- Floor inside a drone's fuselage that carries the battery and power electronics. 1,000 a year, dry, up to 45 °C.
- Datum: centre line, y forward from the wing's leading edge.
- Fuselage slots, 3.1 mm high, hold both edges: at x = ±74 from y = -96 to 150, closing to ±48 at y = 266. Foam posts also carry the tray from below, at y = 72 to 92 and from x = ±21 outward.
- Battery: 205 x 90 x 65 mm, 2.49 kg, 73 N at 3 g. It is set anywhere along 105 mm between two end stops (y = -91 and 222), each with two 10 x 3 mm tabs at x = ±14. Two 20 mm straps hold it. It lies on hook-and-loop strips, 80 x 20 x 4 mm, one on each rung, which keep it from sliding and clear of the board's claw nuts.
- Below: a circuit board on four M3 screws, at x = ±33, y = -90 and 20.
- Above: a battery connector at (58, 122) with M3 screws 45 mm apart along y and leads going down; a motor controller at y = 246 that needs air and leads from below.
- Supply leads to the lift motors' controllers, 3.2 mm thick, rise from the board at x = ±63.5, y = -47 to -21.

The tray is a flat plate with many openings, so I laser-cut it from 3 mm plywood. That needs no tooling, fits the 3.1 mm slots, and lets claw nuts bite into 4.2 mm holes.

Four rungs, 22 mm wide and 60 mm apart, carry the pack. Openings beside every rung let the two straps go round whichever pair suits the battery's position. They start 44.5 mm from the centre, just inside the pack's edge, so the straps pull down close to its sides. Beside the connector the strap opening shrinks to 4 mm, which leaves 5 mm of wood before the connector's own slot.

Windows between the rungs save weight. Most are 70 mm wide; the one beside the front board screws is 50 mm, to leave wood round their nuts. A 48 x 22 mm window feeds air and leads to the controller. The stops' tab slots have 0.3 mm of play for glue.

CAD program (CadQuery, mm):

```python
"""Battery tray."""

import cadquery as cq

SIDES = (1, -1)  # right, left
GLUE = 0.1  # play of a glued seat
PLY = 3
CLAW_D = 4
TRAY = [(74, -96), (74, 150), (48, 266)]
BATTERY = (90, 205, 65)
STOP_YS = (-91, 222)
STOP_TAB_X = 14
STOP_TAB_W = 10
RUNG_YS = (-5, 55, 115, 175)
RUNG_W = 22
STRAP_W = 20
BOARD_Y = -35
BOARD_HOLES = (66, 110)
MAIN_PLUG_AT = (58, 122)
MAIN_PLUG_HOLES = 45
CRUISE_ESC_Y = 246


def grid(across, along):
    return [(u * across / 2, v * along / 2) for u in SIDES for v in SIDES]


def oblong(u0, u1, v0, v1, radius):
    return (
        cq.Workplane("XY", origin=((u0 + u1) / 2, (v0 + v1) / 2, 0))
        .rect(abs(u1 - u0), abs(v1 - v0))
        .extrude(PLY)
        .edges("|Z")
        .fillet(radius)
    )


BOARD_SCREWS = [(x, BOARD_Y + y) for x, y in grid(*BOARD_HOLES)]
MAIN_PLUG_SCREWS = [(MAIN_PLUG_AT[0], MAIN_PLUG_AT[1] + s * MAIN_PLUG_HOLES / 2) for s in SIDES]


def deck_plan(corners):
    """A deck's outline from its right half."""
    return cq.Workplane("XY").polyline(corners + [(-x, y) for x, y in corners[::-1]]).close()


strap_x, bays = BATTERY[0] / 2 - 0.5, zip((STOP_YS[0] - 2, *RUNG_YS), (*RUNG_YS, STOP_YS[1] + 3))
tray = deck_plan(TRAY).extrude(PLY)
for (back, front), half in zip(bays, (35, 25, 35, 35, 35)):  # windows between the rungs
    tray = tray.cut(oblong(-half, half, back + RUNG_W / 2, front - RUNG_W / 2, 6))
for s in SIDES:
    for y, wide in zip(RUNG_YS, (19, 19, 4, 12)):  # ways for the straps
        tray = tray.cut(oblong(s * strap_x, s * (strap_x + wide), y - STRAP_W / 2 - 3, y + STRAP_W / 2 + 3, 1.9))
    tray = tray.cut(oblong(s * 56, s * 68, -52, -10, 3))  # the lift controllers' leads rise here
    tray = tray.cut(oblong(s * strap_x, s * 64, -86, -62, 4))
# air and leads for the cruise controller
tray = tray.cut(oblong(-24, 24, CRUISE_ESC_Y - 13, CRUISE_ESC_Y + 9, 5))

result = (
    tray.pushPoints(BOARD_SCREWS + MAIN_PLUG_SCREWS)
    .circle(CLAW_D / 2 + GLUE)
    .cutBlind(PLY)
    .pushPoints([MAIN_PLUG_AT])
    .slot2D(31, 9, 90)
    .cutBlind(PLY)
    .pushPoints([(s * STOP_TAB_X, y) for s in SIDES for y in STOP_YS])
    .rect(STOP_TAB_W + 0.3, PLY + 0.3)
    .cutBlind(PLY)
)
```
